A flat joint between the rear housing of a small servo motor and its cover has to keep out dust, splashing water and oil. Measured from the motor's axis, the cover's foot is a 57 mm circle with two side ears, 39 mm high, that reach out to 30 mm, and tabs 26.4 mm wide that reach 30 mm at top and bottom. A centring ring of 49.85 mm on the housing passes through the joint, and four M2.5 screws cross it 26.7 mm to the side and 16.3 mm up or down. Beside the top and bottom tabs, the housing's end is cut back to 27 mm from the axis, and the cover's mouth is chamfered to 51 mm. At the top, a recess in the cover, 14 mm wide, widens this mouth to 27 mm from the axis. Both faces are machined flat, and the closed joint should be 0.4 mm thick. The cover comes off for service; 4,000 motors a year take one each.

Two flat, machined faces need only a thin sheet, so I cut the seal from 0.5 mm NBR on a steel-rule die. NBR stands oil, and a sheet comes off cleanly when the cover is opened, which a liquid sealant would not. Closing the joint to 0.4 mm squeezes it by a fifth.

The outline follows the cover's foot, so nothing stands out and the ears show which way it goes. The 50.4 mm opening slips over the centring ring with about 0.3 mm to spare all round. That leaves a band at least 3.3 mm wide, of which about 1.5 mm seal where the housing is cut back. At the cover's recess the top tab carries the rubber further out, and more than 2 mm seal there. The 3 mm screw holes lie outside this band, so water that follows a screw still has rubber between it and the motor.

The part in CadQuery (millimetres):

```python
"""Cover gasket."""

import cadquery as cq

BODY, FLAT, NARROW_FLAT = 60, 39, 26.4  # across the ears, and across the tabs; height of the ears; width of the tabs
EDGE_R = 1.2
SCREW_NEAR, SCREW_FAR = 16.3, 26.7  # cover screws from the two middle planes; the motor's frame has screws at the same places with x and y swapped
FRAME_SCREWS = [(a * SCREW_NEAR, b * SCREW_FAR) for a in (1, -1) for b in (1, -1)]
COVER_SCREWS = [(y, x) for x, y in FRAME_SCREWS]
COVER_D = 57
M3 = 3
GASKET_T = 0.5
COVER_BORE = 50


def cover_outline(height):
    """Foot of the rear cover: its cup, two ears for the screws, and a tab at top and bottom."""
    ears = cq.Workplane("XY").rect(BODY, FLAT).extrude(height).edges("|Z").fillet(EDGE_R)
    tabs = cq.Workplane("XY").rect(NARROW_FLAT, BODY).extrude(height).edges("|Z").fillet(EDGE_R)
    cup = cq.Workplane("XY").circle(COVER_D / 2).extrude(height)
    return ears.union(tabs).union(cup)


bore = cq.Workplane("XY").circle(COVER_BORE / 2 + 0.2).extrude(GASKET_T)
screw_holes = cq.Workplane("XY").pushPoints(COVER_SCREWS).circle(M3 / 2).extrude(GASKET_T)

gasket = cover_outline(GASKET_T).cut(bore).cut(screw_holes)

result = gasket
```
